A control cabinet has a rounded front, and its flat control panel needs a seat behind a window there. The front is 1.5 mm sheet with an inside radius of 316.4 mm about a vertical axis; the window is 257 mm wide and 85 high. From the window's centre, the panel measures 252 x 80 x 2 mm and takes six M3 screws at 0 and 120 mm to each side, 34 mm above and below. Sockets and switches behind it fill 235 x 40 mm, centred 4 mm low. In front, a stop button 30 mm across stands out 22 mm, 28 mm left of centre, and a power inlet 22 mm across stands out 14 mm, 98 mm to the right. Neither may pass the front's outer curve. Terminals inside leave 46 mm of depth behind the front's foremost point. Hands press on the panel. Indoors; 20 a year.

A flat panel cannot lie on a curved front, so the recess is a shallow tray: a flat back with four folded sides, in 1.5 mm DC01. It is laser-cut, folded, welded behind the window and powder coated with the cabinet.

Its outside is 260 x 88 mm, so its walls stand just behind the window's edges. Inside the bends, the back is flat over 254 x 82 mm, and the panel lies on it with 1 mm to spare all round.

The top and bottom sides are cut to an arc that stops 0.1 mm short of the front's inner face, ready to weld. The two ends are straight strips.

The back lies 42 mm behind the foremost point, within the 46 allowed. The stop button then ends about 14 mm inside the outer curve, and the inlet about 5.

A 236 x 46 mm opening, 4 mm low, passes the sockets and switches. Six 4.2 mm holes take M3 clinch nuts.

CAD program (build123d, mm):

```python
"""Panel recess."""

import math
from collections import namedtuple
from build123d import *

SHEET = 1.5
BEND_R = 1.5
BOX_CORNER = (225, 145)
BOX_FRONT = 260
RECESS_X, RECESS_W, RECESS_H = 218, 260, 88
PANEL_SCREWS = [(u, v) for u in (-120, 0, 120) for v in (-34, 34)]
PANEL_ROW, PANEL_OPENING = -4, (236, 46)
CLINCH = {3: (4.2, 6.3, 1.5), 4: (5.4, 7.9, 2)}  # self-clinching nuts: hole, body, height
Leaf = namedtuple("Leaf", "sketch flanges", defaults=((),))
Flange = namedtuple("Flange", "at toward width angle leaf")


def hinge_of(flange):
    return Pos(*flange.at) * Rot(0, 0, flange.toward - 90)


def fold(leaf, t=SHEET, r=BEND_R, place=Location()):
    """Adds a leaf, its bends and its flanges to the part that is being built."""
    extrude(place * leaf.sketch, t, dir=Plane(place).z_dir)
    for flange in leaf.flanges:
        root = place * hinge_of(flange)
        centre = t + r if flange.angle > 0 else -r
        axis = Axis((root * Pos(0, 0, centre)).position, Plane(root).x_dir * math.copysign(1, flange.angle))
        edge = Face.make_rect(flange.width, t, Plane.XZ).moved(root * Pos(0, 0, t / 2))
        revolve(edge, axis, abs(flange.angle))
        fold(flange.leaf, t, r, root * Pos(0, 0, centre) * Rot(flange.angle, 0, 0) * Pos(0, 0, -centre))


def strip(width, length, tip=None):
    """A flange's leaf: from the bend at y = 0 out to length, tapering to tip."""
    with BuildSketch() as leaf:
        Polygon((-width / 2, 0), (width / 2, 0), ((tip or width) / 2, length), (-(tip or width) / 2, length), align=None)
    return leaf.sketch


def panel_holes(y, flip=1):
    """The opening and the holes of six clinch nuts behind a control panel whose centre is at y."""
    with Locations((0, y + flip * PANEL_ROW)):
        RectangleRounded(*PANEL_OPENING, 3, mode=Mode.SUBTRACT)
    with Locations(*[(u, y + v) for u, v in PANEL_SCREWS]):
        Circle(CLINCH[3][0] / 2, mode=Mode.SUBTRACT)


CORNER = BEND_R + SHEET
FRONT_SAG = BOX_FRONT - BOX_CORNER[0]
FRONT_R = (BOX_CORNER[1] ** 2 + FRONT_SAG ** 2) / (2 * FRONT_SAG)
FRONT_CENTRE = BOX_FRONT - FRONT_R


def panel_recess_sheet():
    """A shallow tray behind the round front's window; z points out of the cabinet, from 0 on the back's rear face, 42 behind the front's foremost point."""
    width, height = RECESS_W - 2 * CORNER, RECESS_H - 2 * CORNER

    def depth(y):
        return FRONT_CENTRE + math.sqrt((FRONT_R - SHEET) ** 2 - y ** 2) - RECESS_X - CORNER - 0.1
    with BuildSketch() as shelf:
        with BuildLine():
            Polyline((-width / 2, depth(width / 2)), (-width / 2, 0), (width / 2, 0), (width / 2, depth(width / 2)))
            ThreePointArc((width / 2, depth(width / 2)), (0, depth(0)), (-width / 2, depth(width / 2)))
        make_face()
    with BuildSketch() as back:
        Rectangle(width, height)
        panel_holes(0)
    cheek = Leaf(strip(height - 2, depth(RECESS_W / 2)))
    return Leaf(back.sketch, [Flange((0, side * height / 2), side * 90, width - 2, 90, Leaf(shelf.sketch)) for side in (-1, 1)]
                + [Flange((side * width / 2, 0), 90 - side * 90, height - 2, 90, cheek) for side in (-1, 1)])


leaf = panel_recess_sheet()
t = SHEET
r = BEND_R

with BuildPart() as piece:
    fold(leaf, t, r)

result = piece.part
```
